Behind a servo motor's housing, this shield carries the rear bearing, the encoder and both connectors. Distances run rearward from the housing joint, heights from the shaft's axis, sides as seen from the rear. The housing has a 101 mm bore, a 3.1 mm hole 53.8 mm below the axis for a 3 mm dowel pressed into this shield, and four M5 screws 48.2 mm to either side, 28 mm up and down. At the corners a key must pass to the motor's four mounting screws, on a 130 mm circle.

A 42 x 12 mm bearing lies from -14.5 to -2.5 mm, slides under a wave spring and carries 290 N. The 56 mm encoder stands on the shaft; its feet take M3 screws 35 mm to either side, at 19 mm. A 26 x 8 mm socket passes through 2 mm left, 35 mm up. Two 26 mm square connectors sit 58 mm up, at 15 mm, 16.25 mm to either side, each with a 13.9 mm pilot round its leads, and on M3 screws in a 19.8 mm square. An earth lug needs an M4 thread. A cover closes it at 30 mm with four M3 screws. Coolant jets, 105 °C; 8,000 a year.

So many bosses, walls and openings in one piece call for a die casting, in A380. One side is turned for the bearing seat and the register; the cover side and the connector pad are milled.

A 5 mm plate meets the housing. Behind it an 88 mm round room, its wall about 4 mm at the rim, takes the encoder, and a 60 mm wide block on top carries the connectors. The block's wall is about 7 mm thick, for M3 threads 5.3 mm deep. Two ribs inside back the inner threads, under which only 0.3 mm of metal would be left.

The bearing seat is G6, so that the ring slides. Since a loose ring can also creep round, a groove in the seat leaves 1.35 mm for a 1.5 mm O-ring, which drags lightly on it. Four ribs tie the hub to the register. The window clears the socket by just under 1 mm at its narrow front edge. Webs join the bosses of the encoder and the earth screw to the walls, and the earth web ends below its seat.

CAD program (build123d, mm):

```python
"""Rear shield."""

import math
from functools import cache
from build123d import *

FLANGE = 116
MOUNT_PCD = 130
STOCK = 0.5  # on the machined faces of the castings
LEAD = 0.5  # lead-in chamfers
SHIELD_Y = 135
CROWN, CROWN_R, HOLLOW_R, EDGE_R = 57, 175, 9.5, 1.5
REAR_REGISTER = 101
REGISTER_L, REGISTER_PLAY = 7, 0.08
TIE_X = 48.2
TIE_Y = 28
TIE_HOLE = 5.5
TIE_SEAT = 10
DOWEL_AT = (0, -53.8)
DOWEL_D = 3
GROOVE_W = 2
GROOVE_DEPTH = 1.2
GROOVE_FROM = 2.5
REAR_BEARING, SPRING_H = (20, 42, 12), 2.5
SLIDING_PLAY = 0.02
CREEP_DEPTH = 1.35  # the greased creep ring is squeezed by a tenth, and drags the sliding ring with under 30 N
SOCKET_AT = (-2, 35)
SOCKET_W = 26
SOCKET_T = 8
REAR_PLATE, REAR_L, PAD_W, PAD_H = 5, 30, 60, 58
REAR_D, REAR_WALL, PAD_WALL, REAR_WEB = 88, 4, 7.5, 3.5
PAD_RIB_Y, PAD_RIB_R = 53, 3
REAR_HUB_D, REAR_HUB_L, WEB_HOLE, REAR_RIBS = 50, 15.5, 24, 4
WINDOW_PLAY, PAD_HOLE = 1.5, 14
EARTH_AT, EARTH_H, EARTH_M, EARTH_THREAD, EARTH_WEB = (-4, 45.2), 12, 4, 8.5, 5.5
ARM_AT, ARM_H, ARM_THREAD, SPOT_D = 35, 19, 6.5, 8
COVER_SIDE_ANGLE = 35
COVER_TOP_Y = 41.4
COVER_INSET = 3.2
COVER_BOSS_R = 5.2
COVER_THREAD = 7.5
SWIVEL_X, SWIVEL_Y = 16.25, 150
BASE_PITCH = 19.8
BASE_THREAD = 5.3
PITCH = {2.5: 0.45, 3: 0.5, 4: 0.7, 5: 0.8, 8: 1.25}
TAP_DRILL = {2.5: 2.05, 3: 2.5, 4: 3.3, 5: 4.2, 8: 6.8}
UP, DOWN = (Align.CENTER, Align.CENTER, Align.MIN), (Align.CENTER, Align.CENTER, Align.MAX)


def polar(r, angle):
    return r * math.cos(math.radians(angle)), r * math.sin(math.radians(angle))


def lean(height, angle):
    return height * math.tan(math.radians(angle))


def four(x, y):
    return [(x, y), (-x, y), (-x, -y), (x, -y)]


MOUNT_HOLES = [polar(MOUNT_PCD / 2, 45 + 90 * k) for k in range(4)]
HOLLOW_WALL = MOUNT_HOLES[0][0] - HOLLOW_R
TIE_HOLES = four(TIE_X, TIE_Y)
ARM_HOLES = [(ARM_AT, 0), (-ARM_AT, 0)]
COVER_HOLES = [(side * x, y) for x, y in ((PAD_W / 2 - COVER_INSET, COVER_TOP_Y), polar(REAR_D / 2 - COVER_INSET, -COVER_SIDE_ANGLE)) for side in (1, -1)]
BASE_HOLES = four(BASE_PITCH / 2, BASE_PITCH / 2)
PAD_HOLES = [(side * SWIVEL_X, SWIVEL_Y - SHIELD_Y) for side in (1, -1)]
PAD_THREADS = [(x + dx, z + dz) for x, z in PAD_HOLES for dx, dz in BASE_HOLES]


def half_section(points, radius=0):
    """Half a section through the z axis, from (r, z) corners; a corner with a third number is rounded to it."""
    with BuildSketch(Plane.XZ) as section:
        Polygon(*[p[:2] for p in points], align=None)
        for p in points:
            if len(p) > 2 or radius:
                fillet(section.vertices().sort_by_distance((*p[:2], 0))[0], p[2] if len(p) > 2 else radius)
    return section.sketch


def ring_section(inner, outer, z0, z1):
    return half_section([(inner / 2, z0), (outer / 2, z0), (outer / 2, z1), (inner / 2, z1)])


def drill_depth(d, thread):
    """The tap drill runs 1.6 pitches past the thread."""
    return round(thread + 1.6 * PITCH[d], 1)


def drilled(d, depth):
    """A blind hole down from z = 0, with a 140 degree point."""
    with BuildPart() as hole:
        revolve(half_section([(0, 0), (d / 2, 0), (d / 2, -depth), (0, -depth - lean(d / 2, 20))]), Axis.Z)
    return hole.part


def tapped(d, thread):
    """A blind tapped hole down from z = 0."""
    with BuildPart() as hole:
        add(drilled(TAP_DRILL[d], drill_depth(d, thread)))
        revolve(ring_section(0, d, -thread, 0), Axis.Z)
    return hole.part


def cast_rib(width, top, foot, r0, r1):
    """A radial rib along x that stands on the level foot and ends at the level top, with draft and fillets."""
    way = math.copysign(1, top - foot)
    root, foot = width / 2 + lean(abs(top - foot), 4), foot - 0.05 * way
    with BuildPart() as rib:
        with BuildSketch(Plane.YZ.offset(r0)) as section:
            side = [(root + 1, foot - way), (root + 1, foot), (root, foot), (width / 2, top)]
            Polygon(*side, *[(-x, z) for x, z in reversed(side)], align=None)
            fillet([v for v in section.vertices() if abs(abs(v.X) - root) < 0.01], 0.8)
            fillet([v for v in section.vertices() if abs(v.Y - top) < 0.01], 0.5)
        extrude(amount=r1 - r0, dir=(1, 0, 0))
    return rib.part


@cache
def body_outline():
    """Four crowned faces, and corners hollowed so that a key reaches the mounting screws."""
    with BuildSketch() as outline:
        Rectangle(FLANGE, FLANGE)
        for k in range(4):
            with Locations(polar(CROWN - CROWN_R, 90 * k)):
                Circle(CROWN_R, mode=Mode.INTERSECT)
        with Locations(*four(HOLLOW_WALL + FLANGE / 4, HOLLOW_WALL + FLANGE / 4)):
            RectangleRounded(FLANGE / 2, FLANGE / 2, HOLLOW_R, mode=Mode.SUBTRACT)
        fillet([v for v in outline.vertices() if max(abs(v.X), abs(v.Y)) > HOLLOW_WALL + HOLLOW_R + 1], EDGE_R)
    return outline.sketch


def keyhole(inset, top, corner=1.5):
    """The rear body's outline: round, with the connector block on top."""
    with BuildSketch() as outline:
        Circle(REAR_D / 2 - inset)
        Rectangle(PAD_W - 2 * inset, top, align=(Align.CENTER, Align.MIN))
        fillet(outline.vertices().group_by(Axis.Y)[-2], 4 + inset)
        fillet(outline.vertices().group_by(Axis.Y)[-1], corner)
    return outline.sketch


@cache
def rear_opening(boss=COVER_BOSS_R, blend=2):
    """The mouth of the encoder room, with the four bosses of the cover screws, and two ribs that keep the inner threads of the pad blind."""
    with BuildSketch() as opening:
        add(keyhole(REAR_WALL, PAD_H - PAD_WALL + 0.8, 2.5))
        with Locations(*COVER_HOLES):
            Circle(boss, mode=Mode.SUBTRACT)
        fillet([v for v in opening.vertices() if any(abs(math.dist((v.X, v.Y), h) - boss) < 0.01 and abs(abs(v.X) - abs(h[0])) < 0.99 * boss for h in COVER_HOLES)], blend)
        with Locations(*[(side * (SWIVEL_X - BASE_PITCH / 2), PAD_RIB_Y) for side in (1, -1)]):
            Circle(PAD_RIB_R, mode=Mode.SUBTRACT)
        fillet([v for v in opening.vertices().group_by(Axis.Y)[-1] if abs(v.X) < SWIVEL_X], 1.5)
    return opening.sketch


def drafted(sketch, z, height, angle, radius=0):
    """An outline drawn from the level z over height (up or down), narrowing by the draft angle; radius rounds its far edge."""
    with BuildPart() as prism:
        with BuildSketch(Plane.XY.offset(z)):
            add(sketch)
        extrude(amount=height)
        draft([f for f in prism.faces() if abs(f.normal_at().Z) < 0.01], Plane((0, 0, z), z_dir=(0, 0, math.copysign(1, height))), angle)
        if radius:
            fillet(prism.edges().group_by(Axis.Z)[-1 if height > 0 else 0], radius)
    return prism.part


REAR_REGISTER_R = (REAR_REGISTER - REGISTER_PLAY) / 2
REAR_SEAT_R = (REAR_BEARING[1] + SLIDING_PLAY) / 2
CREEP_GROOVE_D, CREEP_GROOVE_Z = REAR_BEARING[1] + 2 * CREEP_DEPTH, -SPRING_H - (REAR_BEARING[2] + GROOVE_W) / 2  # its O-ring keeps the sliding ring from turning
REAR_REGISTER_CUT = [(REAR_REGISTER_R - LEAD, -REGISTER_L), (REAR_REGISTER_R, 1 - REGISTER_L), (REAR_REGISTER_R, 0)]
REAR_SEAT_CUT = [(REAR_SEAT_R + LEAD, -REAR_HUB_L), (REAR_SEAT_R, 1 - REAR_HUB_L), (REAR_SEAT_R, 0), (WEB_HOLE / 2, 0), (WEB_HOLE / 2, REAR_WEB)]
PAD = Plane((0, PAD_H, 0), x_dir=(1, 0, 0), z_dir=(0, 1, 0))


@cache
def rear_shield_casting():
    ring, seat = REAR_REGISTER_R - 4, REAR_SEAT_R - STOCK
    with BuildPart() as casting:
        # plate, body with connector block, and the encoder room
        add(drafted(body_outline(), -STOCK, REAR_PLATE + STOCK, 2))
        add(drafted(keyhole(-0.4, PAD_H + STOCK + 0.4), -STOCK, REAR_L + 2 * STOCK, 1))
        add(drafted(rear_opening(), REAR_L + STOCK, REAR_WEB - REAR_L - STOCK, 1.8, 1), mode=Mode.SUBTRACT)
        # register and bearing hub with its ribs
        revolve(half_section([(ring - 2, 0), (ring - 2, -STOCK), (ring, -STOCK, 1), (ring + 0.5, -REGISTER_L - STOCK), (REAR_REGISTER_R + STOCK - 0.1, -REGISTER_L - STOCK),
                              (REAR_REGISTER_R + STOCK + 0.2, -STOCK), (REAR_REGISTER_R, 0)]), Axis.Z)
        revolve(half_section([(seat - 2, 0), (seat - 2, -STOCK), (seat - 0.5, -STOCK, 0.8), (seat + 0.2, -REAR_HUB_L - STOCK), (REAR_HUB_D / 2, -REAR_HUB_L - STOCK),
                              (REAR_HUB_D / 2 + 0.6, -STOCK, 1), (REAR_HUB_D / 2 + 2, -STOCK), (REAR_HUB_D / 2 + 2, 0)]), Axis.Z)
        with PolarLocations(0, REAR_RIBS, 45):
            add(cast_rib(2.4, 1 - REGISTER_L, -STOCK, REAR_HUB_D / 2 - 1, ring + 1.5))
        # bosses for the tie screws, the torque arm and the earth lug
        with Locations(*TIE_HOLES):
            add(cast_boss(4.4, REAR_PLATE, TIE_SEAT))
        with Locations(EARTH_AT):
            add(cast_boss(3.9, REAR_WEB, EARTH_H + STOCK))
        with BuildSketch(mode=Mode.PRIVATE) as web:
            SlotCenterPoint((ARM_AT + 3, 0), (ARM_AT + 6, 0), 6.2)
        with Locations(*ARM_HOLES):
            add(cast_boss(3.3, REAR_WEB, ARM_H + STOCK))
        # a web ties each of the arm's bosses to the wall
        with PolarLocations(0, len(ARM_HOLES)):
            add(drafted(web.sketch, REAR_WEB - 1, ARM_H - REAR_WEB, 2))
        # a web ties the earth boss to the pad's nearer rib, and ends below the lug's seat; the boss is cored for its drill
        with BuildSketch(mode=Mode.PRIVATE) as earth_web:
            SlotCenterPoint((Vector(EARTH_AT) + Vector(BASE_PITCH / 2 - SWIVEL_X, PAD_RIB_Y)) / 2, EARTH_AT, EARTH_WEB)
        add(drafted(earth_web.sketch, REAR_WEB - 1, EARTH_H - STOCK - REAR_WEB + 1, 3))
        with Locations((*EARTH_AT, EARTH_H + STOCK)):
            Cone(1.2, 1.6, EARTH_THREAD - 1, align=DOWN, mode=Mode.SUBTRACT)
        # the shaft's way, and the window for the stator's socket
        with Locations((0, 0, -STOCK)):
            Cone(WEB_HOLE / 2 - STOCK, WEB_HOLE / 2 - STOCK + 0.35, REAR_WEB + STOCK, align=UP, mode=Mode.SUBTRACT)
        with BuildSketch(mode=Mode.PRIVATE) as window:
            with Locations(SOCKET_AT):
                RectangleRounded(SOCKET_W + 2 * WINDOW_PLAY, SOCKET_T + 2 * WINDOW_PLAY, 2.5)
        add(drafted(window.sketch, REAR_WEB + 2, -REAR_WEB - 2 - STOCK, 5), mode=Mode.SUBTRACT)
    return casting.part


def cast_boss(r, foot, top, angle=3):
    root = r + lean(top - foot, angle)
    with BuildPart() as boss:
        revolve(half_section([(0, foot - 1), (root + 1, foot - 1), (root + 1, foot), (root, foot, 0.8), (r, top), (0, top)]), Axis.Z)
    return boss.part


far, before = FLANGE, -REAR_HUB_L - 1
with BuildPart() as shield:
    add(rear_shield_casting())
    # bearing seat, register and joint face
    revolve(half_section([(0, before), (0, REAR_WEB), *REAR_SEAT_CUT[::-1], (REAR_HUB_D / 2 + 2, -REAR_HUB_L), (REAR_HUB_D / 2 + 2, -REGISTER_L),
                          *REAR_REGISTER_CUT, (far, 0), (far, before)]), Axis.Z, mode=Mode.SUBTRACT)
    revolve(ring_section(REAR_REGISTER - 2 * GROOVE_DEPTH, FLANGE, -GROOVE_FROM - GROOVE_W, -GROOVE_FROM), Axis.Z, mode=Mode.SUBTRACT)
    revolve(ring_section(0, CREEP_GROOVE_D, CREEP_GROOVE_Z, CREEP_GROOVE_Z + GROOVE_W), Axis.Z, mode=Mode.SUBTRACT)
    # cover face, boss tops and their threads
    split(bisect_by=Plane.XY.offset(REAR_L), keep=Keep.BOTTOM)
    with Locations(*[(x, y, REAR_L) for x, y in COVER_HOLES]):
        add(tapped(3, COVER_THREAD), mode=Mode.SUBTRACT)
    for at, top, d, thread in [*[(at, ARM_H, 3, ARM_THREAD) for at in ARM_HOLES], (EARTH_AT, EARTH_H, EARTH_M, EARTH_THREAD)]:
        with Locations((*at, top)):
            Cylinder(SPOT_D / 2, 1, align=UP, mode=Mode.SUBTRACT)
            add(tapped(d, thread), mode=Mode.SUBTRACT)
    with Locations(*TIE_HOLES):
        Hole(TIE_HOLE / 2)
    with Locations(DOWEL_AT):
        Hole(DOWEL_D / 2)
    # connector pad
    split(bisect_by=PAD, keep=Keep.BOTTOM)
    with Locations(*[PAD.location * Pos(x, -z) for x, z in PAD_HOLES]):
        CounterSinkHole(PAD_HOLE / 2, PAD_HOLE / 2 + LEAD, PAD_WALL + 2, 90)
    with Locations(*[PAD.location * Pos(x, -z) for x, z in PAD_THREADS]):
        add(tapped(3, BASE_THREAD), mode=Mode.SUBTRACT)

result = shield.part
```
